Four D-sub connectors must hang under a shelf on a fast-moving carriage, facing outward at the shelf's edge so that motors can be unplugged. Two M3 screws, 39 mm apart, come up through the shelf 9.5 mm in from that edge. Measured from their midpoint, the 15-way connectors are centred 16.5 mm to one side and the 9-way ones 20 mm to the other, in rows 21 and 45 mm below the shelf. On the 15-way side the shelf has a lip, bent down 18 mm; its inside is 39 mm from that midpoint, with a 3 mm radius in the corner. They mount from behind, with flanges 39.2 and 30.8 mm wide and screws 33.3 and 25 mm apart. Plugging in pushes with 30 N on one connector. Each machine takes one, for 50 a year.

One bend makes this part: a face 76 mm wide and 57 mm deep, and a foot 70 mm wide that goes under the shelf. It is laser-cut from 1.52 mm 5052-H32, thin enough for standard jack posts, and the alloy bends without cracking at a radius equal to its thickness.

The width just holds the two flanges side by side, with 1.5 mm between them and about 2 mm outside.

The openings, 28.8 and 20.5 mm wide, leave little metal across the upper row: about 14 mm after the screw holes. A 30 N push on the lower row acts 24 mm away, so the bare sheet sees 720 / 5.35 = 135 MPa. That is below yield, and the connectors' own flanges stiffen it. Still, plugs should be pushed home with a hand behind the bracket.

The part in build123d (millimetres):

```python
"""Plug bracket, lying on its outward face at z = 0. The shelf's underside is y = 0, and y points down from it; z points in under the shelf, and x = 0 is midway between the foot's screws."""

import math
from build123d import *

METRIC = {3: (0.5, 3.4, 6.5, 5.5, 2.5), 4: (0.7, 4.5, 8, 7, 3), 5: (0.8, 5.5, 9.5, 8.5, 4), 6: (1, 6.6, 11, 10, 5), 8: (1.25, 9, 15, 13, 6), 10: (1.5, 11, 18, 16, 8)}
THIN_SHEET = 1.52
SPARE_FOOT = 9.5
DSUB = {"A": (39.2, 33.3, 26.1), "E": (30.8, 25, 17.8)}  # IEC 60807 D-sub shells: flange, screw pitch, outside of the pin shell
SHELL_H, SHELL_R, CUTOUT_ROOM, CUTOUT_H = 9.2, 3, 2.7, 11.4  # openings for rear mounting: 28.8 and 20.5 by 11.4
MANIFOLD_SCREW = 19.5
MANIFOLD_AT = (62.5, 119)
SHELF_Z = 92
SHELF_END = 72
SHELF_ROWS, SHELF_COLUMNS = (47, 71), {"A": 102.5, "E": 139}  # heights of the two rows, with the shelf's underside at SHELF_Z; places along the shelf's edge, with the screws' midpoint at MANIFOLD_AT[1]
PLUG_BRACKET = (THIN_SHEET, (-38, 38), (2 * THIN_SHEET, 57), [("-y", -35, 35, 12, 90)])
CUT = Mode.SUBTRACT
DOWN = (Align.CENTER, Align.CENTER, Align.MAX)
WAYS = {"+x": (1, 0, 0), "-x": (-1, 0, 0), "+y": (0, 1, 0), "-y": (0, -1, 0), "+z": (0, 0, 1), "-z": (0, 0, -1)}


def on(side, level, points):
    """Places on the face that looks toward side, z pointing out of it. A point gives the other two coordinates."""
    k = "xyz".index(side[1])
    return [Plane((*p[:k], level, *p[k:]), WAYS["+y" if k == 0 else "+x"], WAYS[side]).location for p in points]


def block(x, y, z, mode=Mode.ADD, r=0, along="z"):
    """A rectangle extruded between two limits on each axis; r rounds the corners that run along that axis."""
    plane, u, v, w = {"x": (Plane.YZ, y, z, x), "y": (Plane.ZX, z, x, y), "z": (Plane.XY, x, y, z)}[along]
    with BuildSketch(plane.offset(min(w))) as outline:
        with Locations((sum(u) / 2, sum(v) / 2)):
            Rectangle(abs(u[1] - u[0]), abs(v[1] - v[0]))
        if r:
            fillet(outline.vertices(), r)
    extrude(outline.sketch, abs(w[1] - w[0]), plane.z_dir, mode=mode)


def prism(plane, corners, length, mode=Mode.ADD, r=0):
    with BuildSketch(plane) as outline:
        with BuildLine():
            Polyline(*corners, close=True)
        make_face()
        if r:
            fillet(outline.vertices(), r)
    extrude(outline.sketch, length, plane.z_dir, mode=mode)


def bored(places, d, depth):
    with Locations(*places):
        Cylinder(d / 2, depth, align=DOWN, mode=CUT)


def folded(t, x, y, flanges):
    """A sheet with its underside on z = 0, and its flanges."""
    block(x, y, (0, t))
    for edge, start, end, length, angle in flanges:
        out, up = Vector(WAYS[edge]), Vector(0, 0, math.copysign(1, angle))
        level = (x if edge[1] == "x" else y)[edge[0] == "+"]
        middle = (start + end) / 2
        centre = Vector(*((level, middle) if edge[1] == "x" else (middle, level)), t / 2) + up * 1.5 * t
        ray = [Vector(0, -1).rotate(Axis.Z, abs(angle) * share) for share in (0, 0.5, 1)]
        leg = Vector(length, 0).rotate(Axis.Z, abs(angle))
        with BuildSketch(Plane(centre, out, out.cross(up))) as section:
            with BuildLine():
                ThreePointArc(*(p * t for p in ray))
                ThreePointArc(*(p * 2 * t for p in ray))
                Line(ray[0] * t, ray[0] * 2 * t)
                Polyline(ray[2] * t, ray[2] * t + leg, ray[2] * 2 * t + leg, ray[2] * 2 * t)
            make_face()
        extrude(section.sketch, (end - start) / 2, both=True)


def d_shape(plane, shell, length, mode=Mode.ADD, wider=0, height=None):
    """A D-sub's rounded trapezoid, so much wider than the outside of its pin shell."""
    height = height or SHELL_H + wider
    r, slant = SHELL_R + min(wider, 0) / 2, height * math.tan(math.radians(10))
    x = (DSUB[shell][2] + wider) / 2 + r / math.tan(math.radians(40)) - r
    prism(plane, [(-x, height / 2), (slant - x, -height / 2), (x - slant, -height / 2), (x, height / 2)], length, mode, r)


def dsub_cutouts(places, shell, t):
    """Panel openings for IEC 60807 D-sub connectors that are mounted from behind."""
    for place in places:
        d_shape(Plane(place), shell, -t, CUT, CUTOUT_ROOM, CUTOUT_H)
        bored([place * Pos(s * DSUB[shell][1] / 2, 0) for s in (-1, 1)], 3.2, t)


MANIFOLD_SCREWS = [(-MANIFOLD_SCREW, 0), (MANIFOLD_SCREW, 0)]
PLUG_BRACKET_AT = on("-x", SHELF_END, [(MANIFOLD_AT[1], SHELF_Z)])[0]

with BuildPart() as bracket:
    folded(*PLUG_BRACKET)
    for shell, y in SHELF_COLUMNS.items():
        dsub_cutouts([PLUG_BRACKET_AT.inverse() * p for p in on("+x", SHELF_END, [(y, z) for z in SHELF_ROWS])], shell, THIN_SHEET)
    bored(on("-y", 0, [(x, SPARE_FOOT) for x, _ in MANIFOLD_SCREWS]), METRIC[3][1], THIN_SHEET)

result = bracket.part
```
